- Sets the work thickness of a locking hand clamp, and backs up its toggle.
- Datum: the outer mouth of a tapped bush, M6 × 1 and 7.6 mm long.
- The inner end must reach 31 mm past the mouth and withdraw to 8.4 mm.
- There it meets the round edge of a hardened steel link, 2.8 mm wide, whose line of contact is centred 0.9 mm off the screw's axis. Thrust is 4.1 kN when locked.
- The link runs in a channel whose floor is 3.8 mm from the axis.
- Turned by finger and thumb with the clamp open, against a light spring only; it must not creep between uses.
- Yearly quantity 100,000, for damp and dusty workshops.

Thrust and finger-turning together suit a headed screw: C45 wire, cold headed, with thread and knurl rolled, then hardened to 48 HRC because the link bears on its end in a line. Bare C45 would rust in a damp workshop and stiffen in the bush, so the screw is nickel plated, then baked at once, as steel this hard can crack from the hydrogen it takes up in plating. On the M6 thread's 20.1 mm² of stress area, 4.1 kN is 204 MPa; its 0.9 mm offset adds about 290 MPa in bending. The 1 mm pitch has a lead angle of 3.4°, so friction holds the setting.

The shank is 40 mm long. At the innermost setting that leaves 9 mm between knob and bush, enough for the fingers. The tip tapers to a flat 4.6 mm across. The flat still covers the whole contact, whose corners lie 1.7 mm off the axis, and the taper helps the screw into its bush.

The knob is 12 mm across and 6.3 mm long, with 0.5 mm chamfers. That is enough grip for a light spring load, and small enough to head from the wire.

The model, in CadQuery:

```python
"""Screw."""

import cadquery as cq

THREAD_D, KNOB_D, KNOB_L, KNOB_EDGE = 6, 12, 6.3, 0.5
SCREW_L, TIP_D = 40, 4.6


def screw_profile():
    """Radius and height, from the knob's end to the tip. The knob's inner face lies on z = 0."""
    knob, edge, shank = KNOB_D / 2, KNOB_EDGE, THREAD_D / 2
    return [(0, -KNOB_L), (knob - edge, -KNOB_L), (knob, edge - KNOB_L), (knob, -edge), (knob - edge, 0), (shank + edge, 0),
            (shank, edge), (shank, SCREW_L - (shank - TIP_D / 2)), (TIP_D / 2, SCREW_L), (0, SCREW_L)]


result = (
    cq.Workplane("XZ")
    .polyline(screw_profile())
    .close()
    .revolve(360, (0, 0, 0), (0, 1, 0))
)
```
